- The fixed race of a crossed roller bearing in a sealed gear unit; it also anchors the unit to its bracket.
- z = 0 is the rear face, plus forwards.
- Rollers: 42 of 4.5 x 4.4 mm on a 60.5 mm circle at z = 12, tilted 45 degrees alternately. The outer race has a 61 mm bore.
- Rear neighbour: a toothed ring with a 47 mm spigot, 4.5 mm long, carrying a 46.5 x 1 O-ring against the rear face.
- Twenty M3 screws, 18 degrees apart on a 54 mm circle, come from behind and reach up to 6 mm in.
- A seal lip for 59 mm runs on it between z = 1 and 6, at up to 130 rpm.
- Through the middle passes a flexing sleeve, up to 44.3 mm across its toothed end. A thin diaphragm turns at z = 17.
- 328 N m tilting, 91 N m torque. Yearly need: 3,000.

This ring has to be a hard race in front and a threaded anchor behind. 100Cr6 does both: it is turned from tube, drilled and tapped, then only the raceway is induction hardened before grinding. That leaves the seal track at about 200 HB, where a lip wants 45 HRC, or it wears a groove and leaks. Induction hardening there would reach the threads, so the track is ground to 58.96 mm, hard chromed 0.02 mm thick with all else masked, threads and spigot recess too, and polished.

The two jobs are kept apart along the axis. The threads are 6.5 mm deep in holes drilled 7.5, and the nearest raceway flank is 2.35 mm from a hole's end. The ring is 16 mm wide, which leaves 1 mm to the diaphragm.

The groove is 90 degrees with a 0.7 mm relief at its apex, narrow so that the rollers bear along most of their length. Its lands are 60 mm, half a millimetre inside the outer race. The rear 7 mm step down to 59 for the seal lip, still 1 mm outside the threads.

A 47 mm recess, 5 mm deep, takes the spigot without bottoming. Round its mouth a rebate of 0.75 mm squeezes the O-ring by a quarter. The 45 mm bore clears the sleeve.

The part in build123d (millimetres):

```python
"""Inner ring. The inner raceway, which takes the user's rear bolts. z = 0 is its rear face."""

import math
from build123d import *

EDGE, LEAD = 0.3, 0.5  # broken edges and lead-in chamfers
REAR_PCD, REAR_PLACES = 54, 20  # sixteen for the user's bolts, four for retaining screws
M3 = 3
M3_DRILL = 2.5
THREAD_DEPTH, DRILL_DEPTH = 6.5, 7.5
FLEX_FLANGE_T = 3
FLEX_ROOM_D = 45  # kept clear round the bent rim
SPIGOT_D, SPIGOT_L = 47, 4.5
RING_W = 16
RING_OFFSET = 1  # the inner ring stands this far behind the outer one
ROLLER_PCD = 60.5
ROLLER_D = 4.5
RACE_AT = 5  # behind the outer ring's front face
RACE_DEPTH = ROLLER_D / math.sqrt(2)  # roller circle to the apex of either 90 degree groove
RACE_RELIEF = 0.7  # grinding relief and grease channel at the apex; narrow, so that both flanks bear along nearly the whole roller
INNER_D = 60
TRACK_D, TRACK_L = 59, 7  # the output seal runs here on the inner ring
COVER_T = 4
GROOVE_DEPTH = 0.75
REBATE_D = SPIGOT_D + 2.6
FLEX_AT = -COVER_T
OUTER_AT = FLEX_AT - FLEX_FLANGE_T
ROLLERS_AT = OUTER_AT - RACE_AT
SPLINE_AT = OUTER_AT - RING_W - RING_OFFSET
INNER_RACE_AT = ROLLERS_AT - SPLINE_AT


def half_section(corners):
    """A turned outline in XZ. A corner is (diameter, z), or (diameter, z, size): a chamfer, or a radius if negative."""
    with BuildSketch(Plane.XZ) as section:
        with BuildLine():
            Polyline([(c[0] / 2, c[1]) for c in corners], close=True)
        make_face()
        for d, z, size in (c for c in corners if len(c) == 3):
            corner = section.vertices().sort_by_distance((d / 2, z, 0))[0]
            if size > 0:
                chamfer(corner, size)
            else:
                fillet(corner, -size)
    return section.sketch


def raceway(land_d, z):
    """The corners of a 90 degree groove, from its front edge to its rear edge, in a land of that diameter."""
    way = 1 if land_d > ROLLER_PCD else -1
    apex, half = ROLLER_PCD + way * 2 * RACE_DEPTH, RACE_DEPTH - abs(land_d - ROLLER_PCD) / 2
    front = [(land_d, half), (apex - way * RACE_RELIEF, RACE_RELIEF / 2), (apex, RACE_RELIEF / 2)]
    return [(d, z + h) for d, h in front] + [(d, z - h) for d, h in reversed(front)]


def tapped_hole():
    """A blind M3 thread from z = 0 down, with its drilled run-out."""
    point = M3_DRILL / 2 / math.tan(math.radians(70))
    with BuildPart(mode=Mode.PRIVATE) as hole:
        revolve(half_section([(0, 0), (M3, 0), (M3, -THREAD_DEPTH), (M3_DRILL, -THREAD_DEPTH),
                              (M3_DRILL, -DRILL_DEPTH), (0, -DRILL_DEPTH - point)]), Axis.Z)
    return hole.part


pilot_depth, thread = SPIGOT_L + LEAD, tapped_hole()
with BuildPart() as ring:
    revolve(half_section([
        (FLEX_ROOM_D, RING_W, LEAD), (INNER_D, RING_W, EDGE), *raceway(INNER_D, INNER_RACE_AT),
        (INNER_D, TRACK_L + (INNER_D - TRACK_D) / 2), (TRACK_D, TRACK_L), (TRACK_D, 0, LEAD),
        (REBATE_D, 0), (REBATE_D, GROOVE_DEPTH), (SPIGOT_D, GROOVE_DEPTH, EDGE), (SPIGOT_D, pilot_depth),
        (FLEX_ROOM_D, pilot_depth)]), Axis.Z)
    with PolarLocations(REAR_PCD / 2, REAR_PLACES):
        add(thread, rotation=(180, 0, 0), mode=Mode.SUBTRACT)

result = ring.part
```
